At the rear of a tracked carrier's hull, one crosspiece closes the rectangular top frame between two side rails, each 30 mm wide and 40 mm high, with outer faces at x = ±170 mm. From the crosspiece's centre line, a sheet panel and two 20 mm square posts at x = ±142 stand below it, starting 1 mm forward; forward of that panel is a battery room that must stay dry. A lid above is held by three M4 screws on the centre line at x = -146, 0 and 146, a side slope pushes along the piece with up to 415 N, rain and hosing are normal, and 200 are built a year.

Strength hardly matters: 415 N on about 200 mm² of steel is 2 MPa. Closed corners and dry screw holes decide the shape. I use the rails' own section, 30 x 40 mm box tube in S235 with a 1.5 mm wall, and mitre both ends, 340 mm on the long side. The frame then has no open tube ends and a level top for the lid.

A 1.5 mm wall is too thin for a useful M4 thread, so three 6 mm holes in the top wall take closed rivet nuts, which let no water follow the screws. The welded frame still has to breathe and drain. Two 4 mm holes go through the bottom wall only, at x = ±100 and 7 mm toward the outside of the centre line. That puts them behind the panel, outside the battery room. Tube is sawn, then drilled in a jig.

The model, in build123d:

```python
"""Top end, about the middle of the tube. +y points to the rear, out of the hull; z is up."""

from build123d import *

SIDES = (1, -1)
FOOTED = (Align.CENTER, Align.CENTER, Align.MIN)
HANGING = (Align.CENTER, Align.CENTER, Align.MAX)
SKIN = 1.5
WALL, TUBE_R = 2, 3  # a box tube's wall unless another is given, and its corner radius
RIVET_NUT = {4: (6, 9, 1, 13), 6: (9, 13, 1.5, 17)}  # shank, head, height of the head, length as set
COVER_HOLE = RIVET_NUT[4][0]
VENT = 4  # lets the air out of welded tubes
TOP_W = 30
TOP_H = 40
TOP_HALF = 170
END_SCREW_X = (-146, 0, 146)
FRAME_WEEPS = [(s * 100, 7) for s in SIDES]


def box_tube(w, h, length, holes=(), mitred=False, wall=WALL):
    """A box tube along x about its middle. holes: (x, y, d) in the top wall. Mitres leave the +y side the longer."""
    with BuildPart() as tube:
        with BuildSketch(Plane.YZ):
            RectangleRounded(w, h, TUBE_R)
            RectangleRounded(w - 2 * wall, h - 2 * wall, TUBE_R - wall, mode=Mode.SUBTRACT)
        extrude(amount=length / 2 + mitred, both=True)
        if mitred:
            for end in SIDES:
                split(bisect_by=Plane((end * (length - w) / 2, 0, 0), z_dir=(-end, 1, 0)))
        for x, y, d in holes:
            with Locations((x, y, 0)):
                Cylinder(d / 2, h, align=FOOTED, mode=Mode.SUBTRACT)
    return tube.part


screw_x = END_SCREW_X

with BuildPart() as end:
    add(box_tube(TOP_W, TOP_H, 2 * TOP_HALF, [(x, 0, COVER_HOLE) for x in screw_x], mitred=True, wall=SKIN))
    with Locations(FRAME_WEEPS):
        Cylinder(VENT / 2, TOP_H, align=HANGING, mode=Mode.SUBTRACT)

result = end.part
```
